Design the middle of a robotic mower's outer shell, 30,000 a year, for sun, rain and knocks. Datum: ground under the drive axle, x forward. It stands on chassis seats at (247, ±158), z 119, and (-102, ±26), z 150, with screw holes from below. The housing under it reaches z 188, or 199.3 from x -14 to 57, and may take a knee's 200 N. Screw heads on it reach z 202.7 at (0, ±15), and the stop button, when pressed, lifts two arms to z 204.4 at (41, ±40).

Coloured flanks join it with tongues, topped at z 173, 177 and 158, at x -10, 105 and 220, y ±127.5. Leave free 90 mm across for a height knob at x 124, keys at (22, 0), (22, ±18) and (43, 0), lamps at (32.5, 0) and (32.5, ±18), and a stop button from x -61 to -17, 98 mm wide. A trim pegs on at (105, ±62) and (216, ±45), a key panel at (16, ±30). A flap over the knob turns in the trim at x 191, z 190; its front edge dips to z 178 as it opens, and its magnets hold it shut on steel screws at (70, ±38). Two 6 mm dock rods enter at y ±37, z 117 to 127.

Sun and visible surfaces point to ASA, which keeps its colour unpainted. One moulding with 3.5 mm walls carries all the openings, so controls and trim line up with each other.

The crown peaks at z 200, which leaves 8.5 mm over the housing. Two long ribs under the top stop 0.6 mm short of the housing: a knee bends the cover that far, then the load goes down into the stiffer box. The front feet reach out sideways on gusseted arms, because their seats lie 20 mm outside the cover's wall.

The side walls are cut away above the wheels and notched for the flanks' tongues, and a boss over each tongue takes its screw. Two mouths in the nose narrow from 35.5 to 32 mm toward the top and end at z 131, above the highest rod. Behind the knob opening a raised plinth, up to z 209, clears the housing's higher part, and the stop button's lifted arms by 0.6 mm. Just ahead of that button it rises 1.5 mm more, which leaves 0.3 mm over the screw heads.

CAD program (CadQuery, mm):

```python
"""Top cover."""

import math
import cadquery as cq

LEAST_DRAFT = 0.6
WALL = 3.5
SKIN = 3.0
WALL_R = WALL / 2
RIB_R = 1.2
ROOM_R = 3
SHARP = 25
BOSS_D = 7.5
PILOT_D = 2.8
PILOT_DEPTH = 12
POST_D = 6.5
POST_PILOT_D = 2.3
DISC_X = 124
SIDES = (1, -1)


def symmetric(half):
    """A whole outline from its left half, which runs from the front to the rear."""
    return half + [(x, -y, *r) for x, y, *r in reversed(half) if y]


def both(*places):
    """Each place on the left, and its twin on the right."""
    return [(x, s * y) for x, y in places for s in (SIDES if y else (1,))]


ARCH_SCREWS, ARCH_BOSS_Z = both((247, 158)), 119
TAIL_SCREWS, TAIL_BOSS_Z = both((-102, 26)), 150
ARCH_FOOT_D = 9.5
TAIL_FOOT_D = 7
CONTACT_Y = 37
MOUTH_Z = 131
CROWN_X, CROWN_Z = 66, -420
HOUSING_APEX = 188
DIAL_R = 46
COVER_APEX, COVER_Y, COVER_NOSE_Y, COVER_FOOT_Z, COVER_FLARE = 200, 138, 100, 113, 0.8
COVER_SECTION = [(84, COVER_APEX, 150), (96, 198.5), (103, 195.5), (COVER_Y + 4, 193.7), (176, 186), (200, 181)]
COVER_PLAN = symmetric([(336, 0, 600), (332, COVER_NOSE_Y, 3), (306, COVER_NOSE_Y + 1, 3), (298, COVER_Y, 16), (-30, COVER_Y, 200), (-100, 127, 6), (-118, 0, 500)])
COVER_SEAM_X = 311
COVER_CORNER = [(90, 90), (107, 90), (126, 170), (90, 170)]  # from the front: what stays of the wall behind each flank; it ends at its full thickness, and leans for the mould
COVER_RIB, COVER_RIB_GAP = (110, 78, 240, 1.8), 0.6  # middle and size of a rib, and its gap to the housing
PLINTH_APEX = 209
PLINTH_FOOT, PLINTH_HEAD = (symmetric([(58, 74, 2), (-78, 68, 12)]), 180), (symmetric([(57, 48, 2), (-60, 48, 7)]), 213)
FLANK_SCREW_XS = (-10, 105, 220)
FLANK_SCREW_Y = 127.5
TONGUE_APEX = 178
TONGUE_SIZE = (16, 12)
TONGUE_T = 2.4
FLAP_SLOT_PLAN = symmetric([(206.5, 0, 150), (201.5, 53, 2), (180, 53, 2)])  # it leaves a seat under all of the trim's wall, which stops the open flap
FLAP_MAGNETS = both((70, 38))
SCOOP_PLAN = symmetric([(78, 14, 4), (60, 21, 4)])
SCOOP_DEPTH = 1.2
TRIM_PEGS = both((105, 62), (216, 45))
COVER_GATE_X = 52
COVER_GATE_D = 4.2
KEY_PANEL_PEGS = both((16, 30))
KEYS, KEY_D, START_KEY, START_KEY_SIZE = both((22, 18), (22, 0)), 8, (43, 0), (8, 30)
LAMPS, LAMP_D = both((32.5, 18), (32.5, 0)), 3
STOP_PLAN = symmetric([(-17, 43, 5), (-61, 49, 6)])
TOP = cq.Plane.named("XY")
SIDE = cq.Plane.named("XZ")  # outlines in x and z
END = cq.Plane.named("YZ")  # outlines in y and z


def slope(angle):
    return math.tan(math.radians(angle))


def contour(points, grow=0.0, z=0.0, least=0.0):
    """A closed outline through (x, y, corner radius), moved outward by grow; every corner has the least radius or more."""
    corners = [cq.Vector(p[0], p[1], z) for p in points]
    ways = [(b - a).normalized() for a, b in zip(corners, corners[1:] + corners[:1])]
    hand = math.copysign(1, sum(a.cross(b).z for a, b in zip(corners, corners[1:] + corners[:1])))
    ends, edges = [], []
    for point, corner, before, after in zip(points, corners, ways[-1:] + ways, ways):
        turn = math.atan2(before.cross(after).z, before.dot(after))
        mean = before + after
        tip = corner + cq.Vector(mean.y, -mean.x, 0).normalized() * (hand * grow / math.cos(turn / 2))
        r = max(point[2] + grow * hand * math.copysign(1, turn), 0.3, least) if len(point) > 2 and point[2] is not None else least
        if len(point) > 2 and not point[2]:
            r = least
        if not r:
            ends.append((tip, None, tip))
            continue
        leg = r * abs(math.tan(turn / 2))
        ends.append((tip - before * leg, tip + (after - before).normalized() * (r / math.cos(turn / 2) - r), tip + after * leg))
    for (start, middle, end), following in zip(ends, ends[1:] + ends[:1]):
        if middle is not None:
            edges.append(cq.Edge.makeThreePointArc(start, middle, end))
        edges.append(cq.Edge.makeLine(end, following[0]))
    return cq.Wire.assembleEdges(edges)


def prism(points, z0, z1, grow=0.0, draft=0.0, on=TOP, least=0.0):
    """The outline at z0, drawn to z1 and narrowing by the draft on its way."""
    place = cq.Location(on)
    foot = contour(points, grow, z0, least).moved(place)
    if not draft:
        return cq.Workplane(obj=cq.Solid.extrudeLinear(cq.Face.makeFromWires(foot), on.zDir * (z1 - z0)))
    head = contour(points, grow - abs(z1 - z0) * slope(draft), z1, least).moved(place)
    return cq.Workplane(obj=cq.Solid.makeLoft([foot, head], True))


def across(points, y0, y1, grow=0.0, draft=0.0, least=0.0):
    """A side view, drawn from y0 to y1."""
    return prism(points, -y0, -y1, grow, draft, SIDE, least)


def blend(foot, head, grow=0.0, least=0.0):
    """A body between two outlines, each with its height."""
    return cq.Workplane(obj=cq.Solid.makeLoft([contour(points, grow, z, least) for points, z in (foot, head)], True))


def oblong(x, y, length, width, r=0.0):
    return [(x + a * length / 2, y + b * width / 2, r) for a, b in ((1, 1), (-1, 1), (-1, -1), (1, -1))]


def peg(x, y, z0, z1, d, draft=LEAST_DRAFT):
    """A round boss or core pin of diameter d at z0, narrowing toward z1."""
    height = abs(z1 - z0)
    way = cq.Vector(0, 0, math.copysign(1, z1 - z0))
    return cq.Workplane(obj=cq.Solid.makeCone(d / 2, d / 2 - height * slope(draft), height, cq.Vector(x, y, z0), way))


def pins(places, z0, z1, d):
    return cq.Workplane("XY", origin=(0, 0, z0)).pushPoints(places).circle(d / 2).extrude(z1 - z0)


def pilot(x, y, z0):
    """The cored hole for a 3.5 mm thread-forming screw that enters at z0."""
    return peg(x, y, z0 - 0.01, z0 + PILOT_DEPTH, PILOT_D + 0.1)


def pair(shape):
    """A shape on the left, and its mirror image on the right."""
    return shape.mirror("XZ", union=True)


def is_sharp(edge, body):
    """Whether the faces of a body meet in a corner at this edge."""
    middle = edge.positionAt(0.5)
    normals = [face.normalAt(middle) for face in edge.ancestors(body.val(), "Face").Faces()]
    return len(normals) == 2 and math.degrees(normals[0].getAngle(normals[1])) > SHARP


def rounded(room, r, z):
    """A room, with fillets in those of its corners that lie above z."""
    return room.edges().filter(lambda e: e.positionAt(0.5).z > z and is_sharp(e, room)).fillet(r)


def crown(section, grow=0.0, least=0.0):
    """All that lies under the arched top: an apex height, or the left half of a section as (y, apex height, corner radius)."""
    half = section if isinstance(section, list) else [(200, section)]
    points = [(half[-1][0], 0), *reversed(half), *[(-y, *rest) for y, *rest in half], (-half[-1][0], 0)]
    axis = cq.Vector(CROWN_X, 0, CROWN_Z), cq.Vector(CROWN_X, 1, CROWN_Z)
    outline = contour(points, grow, CROWN_X, least).moved(cq.Location(END)).rotate(*axis, -28)
    return cq.Workplane(obj=cq.Solid.revolve(cq.Face.makeFromWires(outline), 64, *axis))


def crown_z(x, apex):
    return CROWN_Z + math.sqrt((apex - CROWN_Z) ** 2 - (x - CROWN_X) ** 2)


def at_plinth_foot(edge):
    """Whether an edge lies where the plinth rises from the dome."""
    p = edge.positionAt(0.5)
    return -80 < p.x < 60 and abs(p.y) < 70 and abs(p.z - crown_z(p.x, COVER_APEX)) < 0.05


def cover_body(inset):
    least = ROOM_R * bool(inset)
    plinth = blend(PLINTH_FOOT, PLINTH_HEAD, -1.25 * inset, least).intersect(crown(PLINTH_APEX - inset))
    dome = prism(COVER_PLAN, COVER_FOOT_Z - bool(inset), 215, COVER_FLARE - inset, LEAST_DRAFT, least=least).intersect(crown(COVER_SECTION, -inset, least))
    if inset:
        return rounded(dome, WALL_R, COVER_FOOT_Z).union(rounded(plinth, WALL_R, PLINTH_FOOT[1] + 1))
    return dome.union(plinth).edges().filter(at_plinth_foot).fillet(RIB_R)


def cover_wedge(inset):
    """The raised field ahead of the stop button."""
    return prism(symmetric([(9, 40, 4), (-18, 43)]), 195, 215, -inset, 3).intersect(crown(PLINTH_APEX + 1.5 - inset))


def flank_screws():
    """On the left: x, y, and the top of the flank's tongue."""
    return [(x, FLANK_SCREW_Y, crown_z(x, TONGUE_APEX)) for x in FLANK_SCREW_XS]


def tongue(x, y, z):
    """A channel that reaches from the flank through a notch in the cover's wall, and under a boss."""
    width, height = TONGUE_SIZE
    section = symmetric([(z, width / 2), (z - height, width / 2), (z - height, width / 2 - TONGUE_T), (z - TONGUE_T, width / 2 - TONGUE_T, 2)])
    return across([(x + u, w, *r) for w, u, *r in section], y - 5.5, 190, -5.5 * slope(LEAST_DRAFT), -LEAST_DRAFT, 0.8)


OUTRIGGER_Z = ARCH_BOSS_Z + PILOT_DEPTH - 0.5


def cover_gaps():
    """The side walls end above the wheels and rise to a lip at the front corners, and are notched for the flanks' tongues; the nose has two mouths for the dock's rods."""
    x = ARCH_SCREWS[0][0]
    side = [(-90, 100), (-86.8, 156), (-40, 162), (66, 168), (160, 161), (x - 10, 143), (x - 8, OUTRIGGER_Z), (x + 8, OUTRIGGER_Z), (x + 12, 158), (312, 138.5), (315, 100)]
    corner = prism(COVER_CORNER, x + 20, 330, on=END)
    mouth = [(CONTACT_Y - 19, 100), (CONTACT_Y + 19, 100), (CONTACT_Y + 16, MOUTH_Z, 5), (CONTACT_Y - 16, MOUTH_Z, 5)]
    half = TONGUE_SIZE[0] / 2 + 0.3
    notches = [across([(u - half - 1.2, z - 20), (u + half + 1.2, z - 20), (u + half, z + 0.15), (u - half, z + 0.15)], COVER_Y - 5, 200) for u, _, z in flank_screws()]
    return [across(side, COVER_NOSE_Y - 4, 200).cut(corner), prism(mouth, 325, 380, on=END), *notches]


x, y = ARCH_SCREWS[0]
cover = cover_body(0).union(cover_wedge(0)).cut(cover_body(WALL)).cut(cover_wedge(WALL + 0.3))
for gap in cover_gaps():
    cover = cover.cut(gap).cut(gap.mirror("XZ"))
seam = cq.Workplane("XY", origin=(COVER_SEAM_X, 0, 130)).box(1, 210, 40, centered=(False, True, False))
cover = cover.cut(seam.intersect(crown(COVER_SECTION, 1)).cut(crown(COVER_SECTION, -0.5)))

# Openings for knob, keys and stop button, holes for the pegs of trim and key panel, and a slot into which the flap's front edge dips
cover = (
    cover.cut(pins([(DISC_X, 0)], 185, 215, 2 * DIAL_R - 1))
    .cut(pins(KEYS, 200, 215, KEY_D + 3))
    .cut(pins(LAMPS, 200, 215, LAMP_D + 3))
    .cut(prism(oblong(*START_KEY, *START_KEY_SIZE, 3), 200, 215, 1.5))
    .cut(prism(STOP_PLAN, 190, 215, 1))
    .cut(pins(KEY_PANEL_PEGS, 200, 215, 3.2))
    .cut(pins(TRIM_PEGS, 170, 205, 4.2))
    .cut(prism(FLAP_SLOT_PLAN, 175, 200))
)
cover = cover.union(peg(COVER_GATE_X, 0, PLINTH_APEX - 1, PLINTH_APEX, COVER_GATE_D + 0.3))  # a level seat for the gate, under the key panel

# Finger scoop, and bosses for the screws on which the flap's magnets pull
cover = cover.cut(prism(SCOOP_PLAN, COVER_APEX + 0.1, COVER_APEX - SCOOP_DEPTH, draft=60))
for u, v in FLAP_MAGNETS:
    cover = cover.union(peg(u, v, COVER_APEX - 1, COVER_APEX - 10, POST_D))
cover = cover.cut(pins(FLAP_MAGNETS, COVER_APEX - 11, COVER_APEX + 1, POST_PILOT_D))

# Feet on the chassis, of which the front ones reach out under the flanks
outrigger = prism([(x - 8, COVER_Y - 1), (x + 8, COVER_Y - 1), (x + 8, y + 5, 3), (x - 8, y + 5, 3)], OUTRIGGER_Z, OUTRIGGER_Z + SKIN)
cover = cover.union(pair(outrigger.union(peg(x, y, OUTRIGGER_Z + 1, ARCH_BOSS_Z, ARCH_FOOT_D))))
gusset = prism([(COVER_Y - 1, OUTRIGGER_Z + 1), (y + 2, OUTRIGGER_Z + 1), (y + 2, OUTRIGGER_Z + SKIN + 1), (COVER_Y - 1, 159)], x - 9, x + 9, on=END)
for s in SIDES:
    cover = cover.union(pair(prism(oblong(x + s * 6, y - 10, 2.4, 40), OUTRIGGER_Z, 160, draft=LEAST_DRAFT).intersect(gusset)))

# Two ribs lay a load on the top down on the housing
rib = prism(oblong(*COVER_RIB), 155, 200, -0.4, -LEAST_DRAFT).intersect(crown(COVER_APEX - 1)).cut(crown(HOUSING_APEX + COVER_RIB_GAP))
cover = cover.union(pair(rib))
for u, v in TAIL_SCREWS:
    cover = cover.union(peg(u, v, TAIL_BOSS_Z, 190, TAIL_FOOT_D, -LEAST_DRAFT).intersect(crown(COVER_SECTION, -1)))
cover = cover.cut(pair(pilot(x, y, ARCH_BOSS_Z)))
cover = cover.cut(pins(TAIL_SCREWS, TAIL_BOSS_Z - 1, crown_z(TAIL_SCREWS[0][0], COVER_APEX - WALL), PILOT_D))

# A boss over each tongue of the flanks, tied to the wall
for u, v, z in flank_screws():
    boss = peg(u, v, z - 0.2, 200, BOSS_D - 0.5, -LEAST_DRAFT).union(prism(oblong(u, v + 5.5, 1.6, 7), z + 0.3, 200, draft=-LEAST_DRAFT))
    cover = cover.union(pair(boss.intersect(crown(COVER_SECTION, -1)).cut(tongue(u, v, z)).cut(pilot(u, v, z - 0.1))))

result = cover
```
